We need the cover that closes a robot hand's palm, which objects get pressed against with up to 30 N. Datum: middle finger's knuckle axis, y to the fingers, z out of the palm; mm.

- Palm frame: rim at z -9, 81 wide at y -75, widening by 10° a side, rear corners R12. A lip 2 high stands 1.8 inside its outline. M3 screws come from behind at (±39.3, -39) and (±33.5, -66.5).
- Finger roots turn with a radius of 28.3 about (0, 0) and (±38, -2.5).
- Circuit board, 68 × 32, its two lower corners (at y -68) notched 6 in x and 7 in y to clear the M3 screws' posts: hangs inside with its face at z -2.6, on M2 screws at (±31, -39.5) and (±24, -64.8).
- Thumb motor, 44 wide: its flat top cuts the lower end, from (y -75, z -2.6) to (y -71.3, z -9).

It must lift off for service. Indoor use, ten a year.

A shallow shell at ten a year is a PETG print. It lies face down, so that the rim and the bosses come out clean.

The face stands at z 3, with a 2.5 mm skin and 3 mm walls that follow the frame's outline. The edges that objects meet are rounded to R7, and the step behind the fingers to R2.5. Face down, the lowest 2 mm of the R7 edges lean out by more than 45°, so they print on supports. That step follows arcs of R29 round the outer knuckles and a straight line at y -29 behind the middle one, which leaves 0.7 mm to the turning roots.

A rebate 2.3 mm deep drops over the frame's lip and locates the pad. Four 8 mm posts hold M3 inserts, so the pad can come off repeatedly. The board hangs on four 6.5 mm bosses. Their M2 insert holes are 4.5 mm deep, more than the skin alone could hold. The lower end is cut away for the motor with 0.3 mm of room a side.

CAD program (FreeCAD, mm):

```python
"""Palm pad."""

import math

import FreeCAD as App
import Part
from FreeCAD import Vector

LEAN = 60  # the palm against the wrist's face
KNUCKLE_Y, KNUCKLE_Z = 29, 117  # base axis of the middle finger
FINGER_PITCH, FINGER_DROP, SPLAY = 38, 2.5, 10
THUMB_Y, THUMB_Z = -20, 34  # base axis of the thumb
INSERT_WALL, INSERT_SPARE = 0.5, 1
M2_INSERT, M3_INSERT = 4, 5  # lengths
BIG_W = 44
BIG_H = 33.5
BIG_TAIL = 44.75
FAN_Y = -FINGER_DROP - FINGER_PITCH / math.tan(math.radians(SPLAY))  # where the fingers' lines meet
PALM_SIDE, PALM_END, PALM_STEP, PALM_CORNER = 15, -75, -29, 12  # the side is measured from an outer finger's line
PAD_TOP, PAD_ROUND, PAD_STEP_ROUND, PAD_TIP = 3, 7, 2.5, 2
PALM_SEAM, PALM_WALL, PAD_SKIN, PALM_LIP = -9, 3, 2.5, 2
DECK_END = 8.7
POSTS, POST_D = ((39.3, -39), (33.5, -66.5)), 10
SERVO_ROOM = 0.3
HUB_Y, HUB_Z, HUB_BOSS = -52, -2.6, 6.5
HUB_HOLES = ((31, 12.5), (-31, 12.5), (24, -12.8), (-24, -12.8))
PALM_ON_WRIST = App.Placement(Vector(0, KNUCKLE_Y, KNUCKLE_Z), App.Rotation(Vector(1, 0, 0), LEAN))
THUMB_ON_WRIST = App.Placement(Vector(0, THUMB_Y, THUMB_Z), App.Rotation(Vector(0, 0, 1), 180))
SIDES = (1, -1)

THUMB_IN_PALM = PALM_ON_WRIST.inverse() * THUMB_ON_WRIST
POST_SPOTS = [Vector(side * x, y, PALM_SEAM) for x, y in POSTS for side in SIDES]
HUB_INSERTS = [Vector(-x, HUB_Y + y, HUB_Z) for x, y in HUB_HOLES]


def upright(shape):
    """The straight edges along z, from the lowest x to the highest."""
    edges = [e for e in shape.Edges if isinstance(e.Curve, Part.Line) and abs(e.tangentAt(e.FirstParameter).z) > 0.9999]
    return sorted(edges, key=lambda e: e.CenterOfMass.x)


def fan(side, end, corner, height):
    """The wedge between two lines that run beside the outer fingers, from y = end on."""
    slope = math.tan(math.radians(SPLAY))
    half = lambda y: (y - FAN_Y) * slope + side / math.cos(math.radians(SPLAY))
    far = 2 * DECK_END
    points = [(-half(end), end), (half(end), end), (half(far), far), (-half(far), far), (-half(end), end)]
    outline = Part.makePolygon([Vector(x, y, PALM_SEAM) for x, y in points])
    wedge = Part.Face(outline).extrude(Vector(0, 0, height))
    return wedge.makeFillet(corner, upright(wedge)[1:3])


def behind_fingers(inset, height):
    """All that lies clear of the servos' tails as the fingers spread."""
    width = 3 * FINGER_PITCH
    clear = Part.makeBox(width, -PALM_END, height, Vector(-width / 2, PALM_STEP - inset + PALM_END, PALM_SEAM))
    for side in SIDES:
        clear = clear.cut(Part.makeCylinder(inset - PALM_STEP, height, Vector(side * FINGER_PITCH, -FINGER_DROP, PALM_SEAM)))
    return clear


def palm_plan(inset, height):
    outline = fan(PALM_SIDE - inset, PALM_END + inset, PALM_CORNER - inset, height)
    outline = outline.common(behind_fingers(inset, height))
    edges = upright(outline)
    return outline.makeFillet(max(PAD_TIP - inset, 0.5), [edges[0], edges[-1]])


def pad_body(inset, skin):
    top = PAD_TOP - skin
    height = top - PALM_SEAM
    step = behind_fingers(inset, height)
    if not inset:
        rim = [e for e in step.Edges if e.CenterOfMass.z > top - 0.01]
        step = step.makeFillet(PAD_STEP_ROUND, [e for e in rim if e.CenterOfMass.y > PALM_END / 2 and abs(e.CenterOfMass.x) < 1.2 * FINGER_PITCH])
    body = fan(PALM_SIDE - inset, PALM_END + inset, PALM_CORNER - inset, height)
    rim = [e for e in body.Edges if e.CenterOfMass.z > top - 0.01]
    body = body.makeFillet(PAD_ROUND - inset, [e for e in rim if e.CenterOfMass.y < 2 * DECK_END - 0.01])
    body = body.common(step)
    if not inset:
        edges = upright(body)
        body = body.makeFillet(PAD_TIP, [edges[0], edges[-1]])
    return body


def thumb_servo_room(at, rise=0.0):
    width = BIG_W + 2 * SERVO_ROOM
    corner = Vector(-width / 2, -BIG_TAIL - SERVO_ROOM, -BIG_H)
    room = Part.makeBox(width, 2 * BIG_TAIL + SERVO_ROOM, 1.5 * BIG_H + rise, corner)
    return room.transformed(at.toMatrix())


under = PAD_TOP - PAD_SKIN
pad = pad_body(0, 0).cut(pad_body(PALM_WALL, PAD_SKIN))

posts = [Part.makeCylinder(POST_D / 2 - 1, under - PALM_SEAM, spot) for spot in POST_SPOTS]
bosses = [Part.makeCylinder(HUB_BOSS / 2, under - HUB_Z, spot) for spot in HUB_INSERTS]
pad = pad.multiFuse(posts + bosses).removeSplitter()

lip = PALM_LIP + 0.3
rebate = palm_plan(PALM_WALL / 2, lip).cut(palm_plan(PALM_WALL + 0.2, lip))
pad = pad.cut(rebate)
pad = pad.cut(thumb_servo_room(THUMB_IN_PALM, 0.2))

for spot in POST_SPOTS:
    pad = pad.cut(Part.makeCylinder((3 + 2 * INSERT_WALL) / 2, M3_INSERT + INSERT_SPARE, spot))
for spot in HUB_INSERTS:
    pad = pad.cut(Part.makeCylinder((2 + 2 * INSERT_WALL) / 2, M2_INSERT + INSERT_SPARE / 2, spot))

result = pad
Part.show(result)
```
